Three identical pins hold a corkscrew handle together, so we need 150,000 a year. Take the handle's mid-plane as datum; each pin is the same on both sides of it.

- Two steel side plates, each 1.5 mm thick with a 4.0 mm hole, must be held exactly 3.0 mm apart and cannot come loose.
- Between them sits a part with a 5.0 mm reamed bore. On two pins it is a fixed spring; on the third a knife turns on the pin.
- Outside each plate lies a wooden grip, 4.2 mm thick, with a 3.3 mm hole countersunk at 90° to 5.4 mm on the plate side. The pin is glued there and finishes flush with the wood.

The worst side load is about 150 N, from the knife's spring or the hand. Wine and water can reach the ends, which show.

The plates must stay 3.0 mm apart with nothing to adjust, so the pin sets the gap itself. Its middle is a body 4.95 mm across and 3.0 mm long, and the plates seat on its two shoulders. In the 5.0 mm bore that leaves 0.05 mm of play, enough for a knife to turn without wobble.

A 4 mm tenon passes through each plate and is staked over it. The staked collar is 5 mm across at the plate and tapers to 3.2 mm over 0.8 mm, so it hides in the grip's countersink. From there a 3.2 mm end runs on through the wood, and its tip is sanded flush.

Soft 304 wire heads and stakes without cracking and does not rust where the ends show. Strength is no issue: 150 N over two 4 mm sections is 6 MPa in shear.

The model, in OpenSCAD:

```openscad
// Handle pin.

$fn = 96;

SHEET = 1.5;  // each side plate
STRIP = 3;  // gap between the plates, the length of the pin's body
CORE = STRIP + 2 * SHEET;
WOOD = 4.2;
PIN_BORE = 5;
PIN_PLAY = 0.05;
PIN_TENON = 4;
PIN_COLLAR = 5;
COLLAR_HEIGHT = 0.8;
PIN_END = 3.2;

// A round piece from the corners [r, z] of half its section.
module turned(corners) {
    rotate_extrude() polygon(corners);
}

body = (PIN_BORE - PIN_PLAY) / 2;
tenon = PIN_TENON / 2;
end = PIN_END / 2;
face = CORE / 2;
half = [
    [body, STRIP / 2], [tenon, STRIP / 2], [tenon, face],
    [PIN_COLLAR / 2, face], [end, face + COLLAR_HEIGHT],
    [end, face + WOOD], [0, face + WOOD]
];

turned(concat(half, [for (i = [len(half) - 1 : -1 : 0]) [half[i][0], -half[i][1]]]));
```
